- One of two upright walls of a drone's battery bay, 240 a year. It guides the packs and keeps them off the wiring outside.
- Datum: body axis, y forward, z up, in mm. The wall's outer face is at x = 56.
- Two packs, each 104 wide, 84 high and 3.8 kg, stand on a floor at z = -69; 3 g sideways.
- Bulkhead faces at y = -116.5 and 358.5. The floor narrows and the belly rises ahead of y = 305.
- A roof over the rear pack lies at z = 18, from y = -116.5 to 84.5.
- A 4 mm frame rail, centred on z = 0, meets the outer face.
- The landing gear's block is bonded under the floor, centred at y = 200, and brings up to 400 N into each wall.
- Inside the body, -20 to 40 °C.

The wall is flat and glued on most of its edges, so laser-cut plywood suits it: light, stiff and easy to bond. At 2 mm it leaves 108 mm between the walls, 2 mm on each side of a pack.

The outline follows the neighbours. It stands on the floor, rises to z = 18 under the roof, and drops to z = 2 ahead of it, level with the rail's top. The lower front corner is cut up by 12 mm, where the belly rises.

Five windows save weight; four are 46 × 48 mm and the front one is 52 × 38. Their corners have an 8 mm radius so that cracks don't start there.

Between y = 67 and 227 the plate stays solid, because the landing load enters there. 400 N over a section 71 mm high and 2 mm thick is under 3 MPa of mean shear; a window would leave only 23 mm of that height.

The model, in build123d:

```python
"""Side plate. Guides the packs, and is left solid over the landing gear; the looms run behind it.

y and z are measured from the body axis; x = 0 is at half the plate's thickness, which sits at x = 55 in the body.
"""

from build123d import *

PLY, THIN_PLY, THICK_PLY = 3, 2, 4
NOSE_BULKHEAD_Y = 360
WING_BULKHEAD_Y = 86
BATTERY_BULKHEAD_Y = -118
BAY_FLOOR = -69
PACK = (104, 200, 84)
PACK_PLAY = 3
BAY_REAR, BAY_FRONT, BAY_KNEE = BATTERY_BULKHEAD_Y + PLY / 2, NOSE_BULKHEAD_Y - PLY / 2, 305
ROOF_FRONT, ROOF_Z = WING_BULKHEAD_Y - PLY / 2, BAY_FLOOR + PACK[2] + PACK_PLAY

top = THICK_PLY / 2
with BuildPart() as plate:
    with BuildSketch(Plane.YZ):
        Polygon((BAY_REAR, BAY_FLOOR), (BAY_KNEE, BAY_FLOOR), (BAY_FRONT, BAY_FLOOR + 12), (BAY_FRONT, top), (ROOF_FRONT, top), (ROOF_FRONT, ROOF_Z), (BAY_REAR, ROOF_Z), align=None)
        with Locations([(y, -31) for y in (-80, -18, 44, 250)]):
            RectangleRounded(46, 48, 8, mode=Mode.SUBTRACT)
        with Locations((315, -26)):
            RectangleRounded(52, 38, 8, mode=Mode.SUBTRACT)
    extrude(amount=THIN_PLY / 2, both=True)

result = plate.part
```
